A plastic hood covers the power wires where they enter a servo motor, and the joint must keep out dust and splashes to IP54. Design the seal between hood and motor.

The hood's foot is 31 wide and 30 long with 2 mm corners. Measured from the end where the lead enters, four M3 screws stand at 5 and 25 mm, each 11 mm to either side of the middle. Round each screw the hood has a collar 5.6 mm across that stops it 1 mm above the motor's face.

The room under the hood is 12 wide and runs from 5 to 28 mm; wires and an earth screw need all of it. From 0 to 5 mm the lead's rubber anchor lies open toward the seal. The motor's face is anodised extrusion at up to 90 °C. 3,000 a year.

The collars fix the squeezed height at 1 mm, so thickness and softness are what I choose. Closed-cell EPDM foam, 1.5 mm thick, is pressed by a third. It follows small faults in both faces and asks little force of a plastic foot held at four points. Closed cells keep it from soaking up water, and EPDM stands 90 °C.

A steel-rule die cuts the outline, the window and the holes in one stroke, and costs little.

The outline is the hood's own. The window is 12 x 23, so no foam hangs among the wires. That leaves 9.5 mm along the sides, but only 2 mm at the closed end. Beside each screw hole 2.1 mm is left to the window and 1.6 mm to the outer edge. At the lead's end the strip is 5 mm wide and closes the open side of the rubber anchor.

The holes are 5.8, to drop over the 5.6 mm collars, which hold the gasket in place while the hood is screwed on.

The part in build123d (millimetres):

```python
"""Hood gasket."""

from build123d import *

CAP_WALL = 2
HOOD_L = 30
HOOD_W = 31
HOOD_R = 2
HUMP_W = 16
HOOD_SCREW_Y = 11
HOOD_SCREW_IN = 5
GASKET_T = 1.5
GASKET_HOLE = 5.8
INLET_WALL = 5
HOOD_HOLES = [(side * HOOD_SCREW_Y, y) for y in (HOOD_SCREW_IN, HOOD_L - HOOD_SCREW_IN) for side in (1, -1)]


def hood_outline(hole):
    with BuildSketch() as foot:
        with Locations((0, HOOD_L / 2)):
            RectangleRounded(HOOD_W, HOOD_L, HOOD_R)
        with Locations(*HOOD_HOLES):
            Circle(hole / 2, mode=Mode.SUBTRACT)
    return foot.sketch


with BuildPart() as gasket:
    with BuildSketch():
        add(hood_outline(GASKET_HOLE))
        with Locations((0, INLET_WALL)):
            RectangleRounded(HUMP_W - 2 * CAP_WALL, HOOD_L - INLET_WALL - CAP_WALL, HOOD_R / 2, align=(Align.CENTER, Align.MIN), mode=Mode.SUBTRACT)
    extrude(amount=GASKET_T)

result = gasket.part
```
